- The rigid centre of an idle pressure roller that presses film onto microplates.
- A silicone tread, 30 mm outside and 86 mm long, is moulded onto it. The silicone should be 4 to 6 mm thick.
- Datum: the roller's middle. Two shielded bearings, 8 x 16 x 5 mm, carry the ends; their inner faces lie 45 mm either side of the middle. Only the inner rings, 10.6 mm across, may be touched.
- There is room to 54 mm from the middle at each end.
- Up to 170 N, spread along the tread, at about 20 rpm.
- The line of pressure must stay straight within a few hundredths of a millimetre.
- Indoor air; 600 a year.

Straightness and true running matter more than strength. One solid bar gives both: free-cutting steel, 20 mm in diameter, which leaves 5 mm for the silicone. Over 95 mm between bearing centres, 170 N bends it by about 0.001 mm. The body keeps the bar's bright surface, is held in a collet, and only the ends are turned.

Each end has a collar, 10 mm in diameter and 2 mm long. It bridges the gap from tread to bearing and stays below the inner ring's 10.6 mm, so it can't rub on the shield.

The journals are 8 mm, as the bearing's bore asks, and 6 mm long, so they pass right through the 5 mm ring. With 85 N acting 2.5 mm from the shoulder they see 4 MPa. A 0.5 mm chamfer starts them in the bearings. The steel is blackened.

CAD program (CadQuery, mm):

```python
"""Roller core."""

import cadquery as cq

ROLLER_L = 86
CORE_D, CORE_COLLAR_D, CORE_COLLAR, CORE_JOURNAL_D, CORE_JOURNAL, CORE_EDGE = 20, 10, 2, 8, 6, 0.5
CORE_END = ROLLER_L / 2 + CORE_COLLAR + CORE_JOURNAL

core = (
    cq.Workplane("XY")
    .cylinder(ROLLER_L, CORE_D / 2)
    .union(cq.Workplane("XY").cylinder(ROLLER_L + 2 * CORE_COLLAR, CORE_COLLAR_D / 2))
    .union(cq.Workplane("XY").cylinder(2 * CORE_END, CORE_JOURNAL_D / 2))  # h6 journals for 688 bearings
    .faces("<Z or >Z")
    .edges()
    .chamfer(CORE_EDGE)
)

result = core
```
